Between a servo motor and a rotary table's input unit there must be a rigid spacer that holds the two in line. Heights are from the motor's face.

- Motor: 60 mm flange, 50 mm pilot up to 3 mm high, four M4 screws from below on a 70 mm circle.
- Input unit: its face at 34 mm, with a 47.48 mm spigot reaching 3 mm down and four M4 threads, 10 mm deep, on 48 × 35 mm.
- Inside turns a clamp, 36 mm across, from 18 to 30 mm. Its screw lies 12 mm beside the axis at 24 mm and is tightened from outside with a 3 mm hex key, at every motor change. The opening must close against dust, and its closure must never touch the clamp.
- The shaft has no flexible coupling, so offset between motor and unit should stay within 0.05 mm.
- 800 pieces yearly, low mass.

Without a flexible coupling, the two centring bores matter most. I mill the body from 6061-T6 and bore the motor's 50 mm pilot and the input unit's 47.5 mm seat in one set-up, so that their offset is only the machine's own error. The play in both fits comes on top. With H7 bores and the usual h7 pilot, it could shift the motor by 0.025 mm and the unit by 0.023 mm, 0.048 mm in all. So both bores must be H6 (+0.016/0): the play then gives 0.039 mm at most, and leaves 0.011 mm for the machine.

The body is 58 mm square and 34 mm high. The 47.5 mm bore runs right through and leaves over 5 mm around the clamp. Four M4 × 30 screws hold it to the input unit. Their heads are sunk 12 mm into the motor's face, so the motor covers them and they stay tight during a motor change. The motor has its own four M4 threads, 10 mm deep, nearer the corners.

The key goes in through a side hole, in line with the clamp's screw. An M8 set screw closes it. The thread is only 8 mm deep; the hole goes on at tapping size, so the plug can't be driven into the clamp.

CAD program (OpenSCAD, mm):

```openscad
// Motor adapter.

$fn = 192;

PITCH = [[2, 0.4], [2.5, 0.45], [3, 0.5], [4, 0.7], [5, 0.8], [6, 1], [8, 1.25]];  // ISO metric coarse
CLEAR_M4 = 4.5;
SINK_M4 = 7.5;
EDGE = 0.5;  // edge break and lead-in
SMALL_EDGE = 0.3;
BLOCK = 58;
BLOCK_R = 2.5;
BLOCK_SPIGOT_D = 47.5;
ADAPTER_H = 34;
// 60 mm servo flange
MOTOR_PILOT_D = 50;
MOTOR_PILOT_H = 4;
MOTOR_PCD = 70;
MOTOR_THREAD_DEPTH = 10;
ADAPTER_SCREWS = [48, 35];
ADAPTER_SCREW_SUNK = 12;
PLUG_THREAD = 8;
PLUG_Z = 24;
PLUG_THREAD_DEPTH = 8;  // ends in the wall, so the plug can't be screwed into the clamp ring
CLAMP_OFFSET = 12;  // plug and clamp screw lie this far beside the input axis
eps = 0.01;

// The tap drill goes two pitches past the thread.
function drilled_depth(thread, depth) = depth + 2 * lookup(thread, PITCH);

function tap_drill(thread) = thread - lookup(thread, PITCH);

// A hole down from the origin.
module blind_hole(d, depth, lead_in = 0) {
    translate([0, 0, -depth])
        cylinder(h = depth + eps, d = d);
    if (lead_in > 0)
        translate([0, 0, -lead_in])
            cylinder(h = lead_in + eps, r1 = d / 2, r2 = d / 2 + lead_in + eps);
}

module tapped_hole(thread, depth, lead_in = 0) {
    blind_hole(thread, depth, lead_in);
    blind_hole(tap_drill(thread), drilled_depth(thread, depth));
}

// Turns the children to look down from height z, with the product's x.
module underside(z) {
    translate([0, 0, z])
        rotate([180, 0, 0])
            children();
}

module rounded_square(size, r) {
    offset(r = r)
        square(size - 2 * r, center = true);
}

module block() {
    hull() {
        linear_extrude(ADAPTER_H)
            rounded_square(BLOCK - 2 * SMALL_EDGE, BLOCK_R - SMALL_EDGE);
        translate([0, 0, SMALL_EDGE])
            linear_extrude(ADAPTER_H - 2 * SMALL_EDGE)
                rounded_square(BLOCK, BLOCK_R);
    }
}

module adapter() {
    difference() {
        block();
        translate([0, 0, ADAPTER_H])
            blind_hole(BLOCK_SPIGOT_D, ADAPTER_H, EDGE);
        underside(0) {
            blind_hole(MOTOR_PILOT_D, MOTOR_PILOT_H, SMALL_EDGE);
            for (a = [45:90:315])
                rotate([0, 0, a])
                    translate([MOTOR_PCD / 2, 0, 0])
                        tapped_hole(4, MOTOR_THREAD_DEPTH);
            for (x = [-1, 1], y = [-1, 1])
                translate([x * ADAPTER_SCREWS[0] / 2, y * ADAPTER_SCREWS[1] / 2, 0]) {
                    blind_hole(CLEAR_M4, ADAPTER_H + eps);
                    blind_hole(SINK_M4, ADAPTER_SCREW_SUNK);
                }
        }
        translate([-CLAMP_OFFSET, -BLOCK / 2, PLUG_Z])
            rotate([90, 0, 0]) {
                blind_hole(PLUG_THREAD, PLUG_THREAD_DEPTH);
                blind_hole(tap_drill(PLUG_THREAD), BLOCK / 2);
            }
    }
}

adapter();
```
